- Part of a sprung drive wheel: it stands on a linear bearing that slides up and down a hardened 12 mm post.
- It supports the lower end of a coil spring round that post, keeps the coil off the post and ends the wheel's upward travel.
- Heights are measured from the bearing's flat top face.
- Spring: 22 outside, 18 inside, 60 long at rest, up to 57 N.
- A clamping collar on the post, 28 diameter, has its underside at 63 at rest. Travel must end after 8 of rise.
- The bearing's screws sit in 7.5 counterbores on a 32 circle and must stay reachable.
- Load at the stop: 185 N.
- No lubrication; dust and damp. 800 a year.

Two heights settle the length. The spring needs 60 mm below a collar at 63, so its flange is 3 mm thick. Contact after 8 mm of rise puts the top at 55 mm. One turned sleeve therefore does both jobs, as spring guide and as stop.

Acetal slides dry on the hardened post and does not mark it, and it turns cleanly from bar. The bore is 12.5 mm, 0.25 mm clear all round, so the bearing alone guides the post. The 17 mm body leaves 0.5 mm all round inside the coil.

At the stop the load passes through the top face, 16 mm across after its chamfer: 185 N / 78 mm² = 2.4 MPa, low for acetal. The 24 mm flange carries the full width of the spring, yet ends just inside the counterbores, which begin 12.25 mm from the axis. The bearing's screws can be turned with the seat in place.

The model, in CadQuery:

```python
"""Spring seat. It stands on the bearing and guides the spring; its top meets the collar at the end of the rise."""

import cadquery as cq

RISE = 8
SPRING_L = 60
SEAT_FLANGE, SEAT_FLANGE_T, SEAT_D, SEAT_BORE = 24, 3, 17, 12.5
SEAT_L = SEAT_FLANGE_T + SPRING_L - RISE


def turned(outline):
    """Revolves an outline of diameters and lengths about z."""
    return (
        cq.Workplane("XZ")
        .polyline([(d / 2, z) for d, z in outline])
        .close()
        .revolve(360, (0, 0), (0, 1))
    )


SEAT_OUTSIDE = [(SEAT_D - 1, SEAT_L), (SEAT_D, SEAT_L - 0.5), (SEAT_D, SEAT_FLANGE_T), (SEAT_FLANGE, SEAT_FLANGE_T), (SEAT_FLANGE, 0)]

result = turned([(SEAT_BORE, 0), (SEAT_BORE, SEAT_L), *SEAT_OUTSIDE])
```
